- Keeps leaks in the water bay of a benchtop bioreactor tower off the mains parts beside it and the circuit board above it.
- Datum: outer rear corner of the tower at bench level; x forward, y across, z up, in mm.
- Steel cabinet around the bay: rear wall's inner face x = 1.5, side wall's y = 1.5, floor's top z = 21.5. A flange lines the rear wall up to z = 38, and a coupling plate lines the side wall up to z = 266.
- Mains parts start at y = 297.5, the board at z = 310.
- The heater lies along y at x = 60, z = 56.5. Its 27 mm terminal end must reach the mains side.
- Cables leave upward at x = 36, y = 140.
- Water parts are fitted from the front, later closed by a cover at x = 188, which curves out to x = 240 at y = 280.
- Water is at up to 0.7 bar.
- 300 a year.

Water under pressure can spray sideways as well as drip, so the bay needs both a roof and a wall. I make them from one 1.52 mm DC01 sheet, laser-cut and bent, so no seam lies between them.

- The roof's top is at z = 285, 25 mm under the board. The wall's outer face is at y = 280, 17.5 mm from the nearest mains part.
- The wall stands on the floor. A strip of it reaches the rear wall from z = 39 to 275, just above the flange there.
- Tabs 18 mm deep are spot-welded to the rear and side walls while all are bare; powder coating follows. The side tab ends at z = 267, 1 mm above the coupling plate.
- The front stays open for fitting the water parts. The roof stops 3 mm short of the cover and widens with its curve.
- The wall ends at x = 225. Alone, that would leave a slot to the cover from floor to roof, 15 mm along x and 7 mm at its narrowest, and spray could pass through it to the mains side. So I ask the cover's designer to glue a strip of soft closed-cell foam inside the cover, 10 mm thick, 20 mm wide and 262 mm long, from floor to roof, centred on x = 229, y = 273. The wall's end presses 3 mm into it when the cover goes on.
- Two 32 mm holes take grommets. One passes the heater's end, so its live terminals lie outside the bay; the other passes the cables. An open grommet there would leave a 27 mm bore round six thin wires, and spray from below could reach the board through it. So the cables get a closed grommet, slit only for the wires. The heater's grommet is an open one, as the 27 mm end fills its bore.

The part in CadQuery (millimetres):

```python
"""Splash guard."""

import math

import cadquery as cq

Y = (0, 1, 0)
NX = (-1, 0, 0)
NY = (0, -1, 0)
NZ = (0, 0, -1)
SHEET = 1.52
WALL = 4
FLOOR = 20
CABINET_X, FACE_X, COVE_R = 166, 192, 100
NOSE_Y = 290
HEATER_AT = (60, 198)
GUARD_Y, GUARD_Z, GUARD_END, GUARD_HOLE, HEATER_AXIS = 280, 285, 225, (36, 140), 35  # the splash guard round the wet bay
GROMMET_HOLE = 32


def flange(start, end, out, up, height):
    """Bends a leg up from the plate. start to end is the outer corner, out the way that the leg's outside looks."""
    start, end = cq.Vector(*start), cq.Vector(*end)
    side = cq.Plane(origin=(start + end) * 0.5, xDir=out, normal=cq.Vector(*out).cross(cq.Vector(*up)))
    half, r = (end - start).Length / 2, 2 * SHEET
    return (
        cq.Workplane(side)
        .moveTo(-r - 1, 0)
        .lineTo(-r, 0)
        .tangentArcPoint((0, r), relative=False)
        .lineTo(0, height)
        .lineTo(-SHEET, height)
        .lineTo(-SHEET, r)
        .tangentArcPoint((-r, SHEET), relative=False)
        .lineTo(-r - 1, SHEET)
        .close()
        .extrude(half, both=True)
    )


INSET = 3 * SHEET

# roof and wall of the wet bay; all mains terminals lie outside it
# the wall's end presses into a foam strip inside the cover
edge_x = FACE_X - WALL - 3
back_y = GUARD_Y - 2 * SHEET - 1
cove_r = COVE_R + 8
cove_x, cove_y = edge_x + cove_r, NOSE_Y + WALL + INSET - cove_r
cove_end = cove_y + math.sqrt(cove_r**2 - (cove_x - GUARD_END) ** 2)
cove_mid = (cove_x - cove_r * math.cos(math.radians(30)), cove_y + cove_r * math.sin(math.radians(30)))

guard = (
    cq.Workplane("XY", origin=(0, 0, GUARD_Z - SHEET))
    .moveTo(INSET, INSET)
    .lineTo(edge_x, INSET)
    .lineTo(edge_x, cove_y)
    .threePointArc(cove_mid, (GUARD_END, cove_end))
    .lineTo(GUARD_END, back_y)
    .lineTo(INSET, back_y)
    .close()
    .extrude(SHEET)
)

guard = guard.union(
    flange((INSET, GUARD_Y, GUARD_Z), (GUARD_END, GUARD_Y, GUARD_Z), Y, NZ, GUARD_Z - FLOOR - SHEET)
)
for start, end, out in (((SHEET, 20), (SHEET, GUARD_Y - 20), NX), ((20, SHEET), (CABINET_X - 6, SHEET), NY)):
    guard = guard.union(flange((*start, GUARD_Z), (*end, GUARD_Z), out, NZ, 18))

guard = guard.union(
    cq.Workplane("XY", origin=(SHEET, GUARD_Y - SHEET, FLOOR + 19))
    .box(INSET - SHEET, SHEET, GUARD_Z - 10 - (FLOOR + 19), centered=False)
)

guard = guard.cut(
    cq.Workplane("XY", origin=(*GUARD_HOLE, GUARD_Z)).circle(GROMMET_HOLE / 2).extrude(SHEET, both=True)  # takes a closed grommet
)
guard = guard.cut(
    cq.Workplane("XZ", origin=(HEATER_AT[0], GUARD_Y, FLOOR + SHEET + HEATER_AXIS))
    .circle(GROMMET_HOLE / 2)
    .extrude(SHEET, both=True)
)

result = guard
```
